- Lift-off door over an electrical bay; the controls behind it must stay in reach with the door shut.
- Datum: x from the vehicle's middle, z from the floor, depth inward from the vehicle's side face.
- The opening runs from x = 300 to 960 and up from a floor plate at z = 80. A rubber strip starts at z = 590. A wall at x = 295 to 305 stands behind the door's end: its edge is 12 mm deep, and its foot is notched 15 mm high, back to 32 mm deep.
- Two 8 mm pins stand 8 mm proud of the floor plate at x = 432 and 828, 21 mm deep.
- A rail behind the door's top takes two quarter-turn locks, with a 12 mm body and an 18 x 6 mm cross bar, at the same x and z = 545. Two 25 N magnets sit at z = 568.
- The controls fill x = 645 to 855 and z = 343 to 444.
- One person lifts it off by hand. 12 a year.

At twelve a year there is no case for a press tool, so the door is laser-cut from 2 mm S355 and folded. It weighs about 5 kg.

It is 656 mm long, 2 mm clear at each end, and 498 mm high. A 30 mm flange along the bottom stands on the floor plate, with two 9 mm holes over the pins. Lifted 9 mm to clear them, its top reaches z = 587 and still passes under the rubber strip. That saves hinges.

A flat sheet this size would drum, so two pairs of creases set the middle band 8 mm inward. The window is 236 x 140 mm with 15 mm corners, and clears the controls by at least 7 mm. The keyholes for the locks are 13 mm round with a 19 x 7 mm slot, so the cross bar passes lying down and is then turned upright behind the rail.

The part in CadQuery (millimetres):

```python
"""Panel door. Here x is the height above the floor, y runs along the vehicle from its middle (the brief's x), and z is the depth inward from the side face."""

import math
import cadquery as cq

WAIST = 900
CLEAR = 80
STEP_X = 960  # far end of the opening
DIVIDER_X = 300
DOOR_T, DOOR_BEND, DOOR_TOP, DOOR_DIP, DOOR_FOOT, DOOR_GAP = 2, 2, 578, 8, 30, 2
DOOR_CREASES = (153, 173, 400, 420)
SHORT_DOOR = (DIVIDER_X + DOOR_GAP, STEP_X - DOOR_GAP)
LOCK_Z = 545
SHORT_LOCKS = (432, 828)
LOCK_BORE, LOCK_BAR = 13, (19, 7)
DOOR_PIN_Y = WAIST - 21
DOOR_PIN_HOLE = 9
WINDOW_AT, WINDOW_SIZE, WINDOW_R = (744, 390), (236, 140), 15

# Corners of the bent sheet's section, on the inside and the outside of each bend
a, b, c, d = DOOR_CREASES
shift = DOOR_T / 2 * math.tan(math.atan2(DOOR_DIP, b - a) / 2)
INNER = [(CLEAR + DOOR_T, DOOR_T), (a - shift, DOOR_T), (b + shift, DOOR_DIP),
         (c - shift, DOOR_DIP), (d + shift, DOOR_T)]
OUTER = [(CLEAR, 0), (a + shift, 0), (b - shift, DOOR_DIP + DOOR_T),
         (c + shift, DOOR_DIP + DOOR_T), (d - shift, 0)]


def along(corners):
    """Picks the edges that run through the given corners of the section."""
    return lambda e: any(math.hypot(e.Center().x - x, e.Center().z - z) < 0.01 for x, z in corners)


def door(span, locks):
    leaf = (
        cq.Workplane("XZ", origin=(0, span[0], 0))
        .polyline([
            (CLEAR + DOOR_T, DOOR_FOOT), INNER[0], INNER[1], OUTER[2], OUTER[3], INNER[4], (DOOR_TOP, DOOR_T),
            (DOOR_TOP, 0), OUTER[4], INNER[3], INNER[2], OUTER[1], OUTER[0], (CLEAR, DOOR_FOOT),
        ])
        .close()
        .extrude(-(span[1] - span[0]))
    )
    leaf = leaf.edges("|Y").filter(along(INNER)).fillet(DOOR_BEND)
    leaf = leaf.edges("|Y").filter(along(OUTER)).fillet(DOOR_BEND + DOOR_T)

    lock_points = [(LOCK_Z, y) for y in locks]
    bores = cq.Workplane("XY").pushPoints(lock_points).circle(LOCK_BORE / 2).extrude(DOOR_FOOT)
    bars = cq.Workplane("XY").pushPoints(lock_points).rect(*LOCK_BAR[::-1]).extrude(DOOR_FOOT)
    window = (
        cq.Workplane("XY")
        .center(*WINDOW_AT[::-1])
        .rect(*WINDOW_SIZE[::-1])
        .extrude(DOOR_FOOT)
        .edges("|Z")
        .fillet(WINDOW_R)
    )
    # for the floor's pins
    pins = (
        cq.Workplane("YZ", origin=(CLEAR, 0, 0))
        .pushPoints([(y, WAIST - DOOR_PIN_Y) for y in locks])
        .circle(DOOR_PIN_HOLE / 2)
        .extrude(DOOR_T)
    )
    return leaf.cut(bores).cut(bars).cut(window).cut(pins)


result = door(SHORT_DOOR, SHORT_LOCKS)
```
